Pivot joints in a lifting cart need a housing for two bronze bushes, each 70 mm outside and 45 mm long with a 90 mm flange, pressed in from opposite ends and turning on a 60 mm pin. The housing sits in 110 mm round holes through both walls of a welded steel member 100 mm across, whose sides must stay clear of the flanges, and grease arrives from the pin between the two bushes. The joint swings slowly under up to 50 kN, the bushes of one axis must line up after the member has been welded, and 330 housings are needed a year.

This is a plain ring turned from S355 bar, which welds readily into the member. It is 109.6 mm outside, so it drops into the 110 mm holes with 0.4 mm to spare.

At 110 mm long it stands 5 mm proud on each side, and the flanges bear on its faces and not on the member. Two 45 mm bushes then leave 20 mm between them as a grease chamber. They share 50 kN over 60 x 90 mm, or 9.3 MPa.

The wall is 21.8 mm thick as turned, and 19.8 mm once it is bored. Welding pulls the bore out of line, so the 70 mm bore is finished afterwards, in line with the others on its axis. A ring turned straight to 70 mm would leave no metal for that cut. This one is turned with a 66 mm bore, which leaves 2 mm a side, and is bored to 70 mm and chamfered only once it is welded in. Those chamfers, of 1 mm, lead the bushes in.

The part in FreeCAD (millimetres):

```python
"""Bush boss."""

import FreeCAD as App
import Part
from FreeCAD import Vector

BOSS_HOLE, BOSS_PLAY, BOSS_L = 110, 0.4, 110
BUSH_D = 70
BORE_STOCK = 2  # left on each side, for boring in line and chamfering after welding


def turned(*profile):
    """A body of revolution about z through (radius, z) corners."""
    points = [Vector(x, 0, z) for x, z in profile]
    face = Part.Face(Part.makePolygon(points + points[:1]))
    return face.revolve(Vector(0, 0, 0), Vector(0, 0, 1), 360)


d = BUSH_D
hole = BOSS_HOLE
length = BOSS_L

r, out = d / 2 - BORE_STOCK, (hole - BOSS_PLAY) / 2

result = turned((r, 0), (out - 1, 0), (out, 1), (out, length - 1), (out - 1, length), (r, length))
Part.show(result)
```
